- Guides the upright rod of a clamp that holds a syringe barrel down. The rod lifts by 12 mm and swivels by hand.
- Rod: stainless, ground, 6 mm in diameter.
- Holder: acetal block, 18 mm thick here, with an 8.95 mm hole right through. Its underside is the datum. The clamp's arm can sink onto the upper face, so nothing may stand above that.
- Below: the case leaves a 12 mm hole round the axis; the guide may reach 15 mm below the datum.
- Spring: 10 mm outside, 0.8 mm wire, 13 N. It pushes up on the guide's lower end and pulls the rod down. A stop 8 mm across on the rod meets the same end when the clamp is lifted.
- The clamp presses on the barrel 34 mm from the rod's axis and must not jam.
- Now and then a drop of oil; ink splashes.
- 150 a year.

The off-centre push tilts the rod, so the guide's length decides whether it slides. The holder alone offers 18 mm. The bush reaches 12 mm below it, for 30 mm in all. At a friction of 0.2, the loss is then 2 x 0.2 x 34 / 30 = 45 % of the clamping force, against 76 % with 18 mm. Of the 13 N, about 9 N still reach the barrel.

Brass runs well on stainless steel and cuts cleanly. Seat and bore are turned in one chucking, so they are concentric. The bore is 6.1 mm for the 6 mm rod.

The upper 18 mm are 9 mm in diameter, a press fit of 0.05 mm in the acetal, with a 0.5 mm chamfer to lead in. Below, the bush is 11 mm across. This shoulder bears on the block's underside and takes the spring's push, while the end face seats spring and stop. It passes the 12 mm hole in the case.

The model, in CadQuery:

```python
"""Clamp bush."""

import cadquery as cq

LEAD_IN = 0.5
ROD_D = 6
LEDGE_Z = 18
ROD_BORE = ROD_D + 0.1
CLAMP_HEAD_D = 11
CLAMP_BUSH_D, CLAMP_BUSH_L = 9, 30

result = (
    cq.Workplane("XY", origin=(0, 0, LEDGE_Z - CLAMP_BUSH_L))
    .circle(CLAMP_HEAD_D / 2)
    .extrude(CLAMP_BUSH_L - LEDGE_Z)
    .faces(">Z")
    .workplane()
    .circle(CLAMP_BUSH_D / 2)
    .extrude(LEDGE_Z)
    .faces(">Z")
    .edges()
    .chamfer(LEAD_IN)
    .faces(">Z")
    .workplane()
    .hole(ROD_BORE)
)
```
